Two slender masts hold the satellite antenna and compass above a survey quadcopter. Each needs a foot on the aircraft's deck, 240 a year in all.

From the deck's top, on the mast's axis:
- The mast is a carbon tube, 6 mm outside and 4 mm inside. Its lower end stands at 7 mm.
- Under the deck are two posts with M3 threads, 9 mm either side of the axis.
- A battery socket's housing comes within 14 mm of the axis.
- Someone may push the antenna sideways with 10 N, 221 mm above the deck, in any direction.
- Rain and wet grass; no play may develop, since the antenna's position counts in the survey.

The push gives 10 N × 221 mm = 2.2 N m at the deck. A round stem is equally strong toward every side and quick to turn; 6061-T6, anodised, stands the weather.

The 25 mm flange stays 1.5 mm clear of the socket's housing. It is 2.5 mm thick, with two 3.4 mm holes for M3 screws. Their 5.5 mm heads fit between the rim and the 11 mm stem, 0.75 mm clear of the stem.

The stem is 29 mm tall and holds the mast over 22 mm, more than three times its diameter, so a glued joint has little leverage on it. The bore is 6.1 mm, which leaves a thin film of glue and no play. It narrows to 4 mm below, and that step stops the mast at 7 mm. At the flange the stem sees only 2.2 N m / 128 mm³ = 17 MPa.

CAD program (CadQuery, mm):

```python
"""Mast foot."""

import cadquery as cq

M3_CLEAR = 3.4
LEAD_IN = 0.3  # at the mouths of bores
BOND = 0.1  # glue gap on diameter
MAST_D = 6
MAST_Z = 7
MAST_FOOT_D, MAST_FOOT_H, MAST_FLANGE_D, MAST_FLANGE_T, MAST_SCREW_X = 11, 29, 25, 2.5, 9


def both_sides(x, y):
    return [(x, y), (-x, y)]


def mast_foot_profile():
    stem, flange, bore = MAST_FOOT_D / 2, MAST_FLANGE_D / 2, (MAST_D + BOND) / 2
    return [(2, 0), (flange, 0), (flange, MAST_FLANGE_T - 0.4), (flange - 0.4, MAST_FLANGE_T), (stem, MAST_FLANGE_T), (stem, MAST_FOOT_H - 1),
            (stem - 1, MAST_FOOT_H), (bore + LEAD_IN, MAST_FOOT_H), (bore, MAST_FOOT_H - LEAD_IN), (bore, MAST_Z), (2, MAST_Z)]


foot = cq.Workplane("XZ").polyline(mast_foot_profile()).close().revolve(360, (0, 0), (0, 1))
screws = cq.Workplane("XY").pushPoints(both_sides(MAST_SCREW_X, 0)).circle(M3_CLEAR / 2).extrude(MAST_FLANGE_T)

result = foot.cut(screws)
```
